This wheel takes 0.2 N m from a 10-tooth pinion (module 0.3, 20 degrees, shift +0.3, axis 8.6 mm away) at a ratio of 4.7 and passes it to a steel pinion on its own axis, whose ground seat is 6.03 mm across and 2.35 mm long. Heights count from the top of a fixed post, 7.4 mm across, that stands on the wheel's axis and fills the space below 0; the steel seat starts at +0.05. On the driving axis a larger wheel ends at −3.25, another pinion, 7.25 mm across, begins at −0.9, and a wheel that reaches over ours begins at +2.75.

The teeth must run beside the post while the seat lies above it, so the wheel becomes a hat. Its 47-tooth rim is 1.5 mm wide, from −2.8 to −1.3, between the two neighbours on the driving axis.

The crown is 9.4 mm across. The 7.25 mm pinion would touch it at 2 × (8.6 − 3.625) = 9.95 mm, so 0.27 mm stays free. An 8 mm hollow clears the post by 0.3 mm and leaves a 0.7 mm wall. The crown ends at +2.4, 0.35 mm under the wheel above.

Free-cutting brass suits turning and hobbing and carries the load: 28 N / (1.5 × 0.3 × 0.4) ≈ 160 MPa at the roots, about half its yield. Hollow and 6 mm bore are turned in one holding, so they share an axis; then the teeth are hobbed. The bore is 0.03 mm tight on the steel seat.

The model, in FreeCAD:

```python
"""Second wheel, crown up. It stands on z = 0, the rim's underside, 2.8 below the post's top.
The heights in the constants count from the servo's underside, with the post's top at 31.3."""

import math
import FreeCAD as App
import Part
from FreeCAD import Vector


class Gear:
    def __init__(self, module, teeth, shift, backlash, z0, z1, topped=0):
        self.module = module
        self.teeth = teeth
        self.shift = shift
        self.backlash = backlash
        self.z0 = z0
        self.z1 = z1
        self.topped = topped


LEAD_IN = 0.3
PRESSURE_ANGLE = 20
WHEEL_2 = Gear(0.3, 47, -0.2, 0, 28.5, 30)
PINION_2 = Gear(0.4, 16, 0, 0.055, 31.35, 36.05)
SEAT_2 = 6
HAT_D = 9.4
HAT_Z = 33.7
HAT_BORE = 8


def tip_d(gear):
    return gear.module * (gear.teeth + 2 + 2 * gear.shift - 2 * gear.topped)


def root_d(gear):
    return gear.module * (gear.teeth - 2.5 + 2 * gear.shift)


def polar(radius, angle):
    return Vector(radius * math.cos(angle), radius * math.sin(angle), 0)


def gear_outline(gear):
    """Involute teeth, the first on +X."""
    angle, pitch = math.radians(PRESSURE_ANGLE), math.tau / gear.teeth
    base, root, tip = gear.module * gear.teeth / 2 * math.cos(angle), root_d(gear) / 2, tip_d(gear) / 2
    involute = lambda a: math.tan(a) - a
    thick = (math.pi / 2 + 2 * gear.shift * math.tan(angle) - gear.backlash / gear.module) / gear.teeth
    half = lambda r: min(thick + involute(angle) - involute(math.acos(min(base / r, 1))), 0.48 * pitch)
    start = max(base, root)
    flank = (start, (start + tip) / 2, tip)
    edges = []
    for k in range(gear.teeth):
        mid = k * pitch
        sides = []
        for side in (-1, 1):
            curves = []
            if start > root:
                curves.append(Part.LineSegment(polar(root, mid + side * half(root)), polar(start, mid + side * half(start))))
            curves.append(Part.Arc(*[polar(r, mid + side * half(r)) for r in flank]))
            sides.append(curves)
        rising, falling = sides
        tip_arc = Part.Arc(polar(tip, mid - half(tip)), polar(tip, mid), polar(tip, mid + half(tip)))
        root_arc = Part.Arc(polar(root, mid + half(root)), polar(root, mid + pitch / 2), polar(root, mid + pitch - half(root)))
        edges += [c.toShape() for c in rising + [tip_arc] + falling[::-1] + [root_arc]]
    return Part.Face(Part.Wire(edges))


def face_width(gear):
    return gear.z1 - gear.z0


height = HAT_Z - WHEEL_2.z0
wheel = gear_outline(WHEEL_2).extrude(Vector(0, 0, face_width(WHEEL_2)))
crown = Part.makeCylinder(HAT_D / 2, height)
crown = crown.makeChamfer(LEAD_IN, [e for e in crown.Edges if e.CenterOfMass.z > height - 0.01])
hat = wheel.fuse(crown).removeSplitter()
hat = hat.cut(Part.makeCylinder(HAT_BORE / 2, PINION_2.z0 - WHEEL_2.z0))
hat = hat.cut(Part.makeCylinder(SEAT_2 / 2, height))

result = hat.removeSplitter()
Part.show(result)
```
